- One of two beams that take the main landing gear's load into a plywood fuselage.
- It spans two upright frames, each 6 thick, with 84 between their facing sides. It may pass through both.
- Datum: the rear side of the front frame. Two M5 screws come up through it at 27 and 61.
- The screws are 30 long under the head and first pass 12 mm of gear spring and seat plate. They end in tee nuts with a 6.5 mm barrel and a 17 mm flange, 1.2 thick, which lies on top of the beam.
- In a landing on one wheel, 2100 N push it upward, spread over the gear spring's 66 mm width. The same beam is pulled down when the other wheel lands first.
- Cables run 40 above its underside.
- 300 a year.

A short beam with a high local load suits solid ash: straight grain runs its full length, tee nuts bite well, and it needs only sawing and two drilled holes.

It is 96 long, so it passes right through both frames and bears on their wood instead of hanging on glue. The section is 26 wide and 16 high. The width leaves 4.5 beside the 17 mm nut flange. The height adds to the 12 mm below it to make 28, so a 30 mm screw fills the nut's thread and stands out by under 1 mm.

At 2100 N the bending moment is about 30 N m at mid-span, or 27 MPa on the full section. At the front 6.5 mm hole it is 26 N m on 832 mm³, or 31 MPa. Ash breaks at around 100, so there is a factor of three for knots and damp.

The model, in build123d:

```python
"""Gear bearer. x runs aft; the origin is on the underside, midway between the frames, 42 behind the front frame's rear side."""

from build123d import *

LOW = (Align.CENTER, Align.CENTER, Align.MIN)
THICK_PLY = 6
TEE_NUT = {4: (5.5, 15), 5: (6.5, 17), 6: (7.5, 19)}  # barrel, flange
GEAR_FRAME_X = 830
REAR_FRAME_X = 920
TRAY_Z = 300
GEAR_BEARER = (26, 16)
AXLE_X = 880
BOW_BOLTS = (17, 36)


def drills(holes):
    """What holes (place, diameter, depth) take away, going down from just above each place."""
    return [place * Pos(0, 0, -depth) * Solid.make_cylinder(diameter / 2, depth + 3) for place, diameter, depth in holes]


POWER = Pos((GEAR_FRAME_X + THICK_PLY + REAR_FRAME_X) / 2, 0, TRAY_Z)
GEAR_ROOM = REAR_FRAME_X - GEAR_FRAME_X - THICK_PLY
BEARER_HOLES = [(Pos(AXLE_X - POWER.position.X + end * BOW_BOLTS[0], 0, GEAR_BEARER[1]), TEE_NUT[5][0], GEAR_BEARER[1] + 1) for end in (-1, 1)]

with BuildPart() as bearer:
    Box(GEAR_ROOM + 2 * THICK_PLY, *GEAR_BEARER, align=LOW)
    add(drills(BEARER_HOLES), mode=Mode.SUBTRACT)

result = bearer.part
```
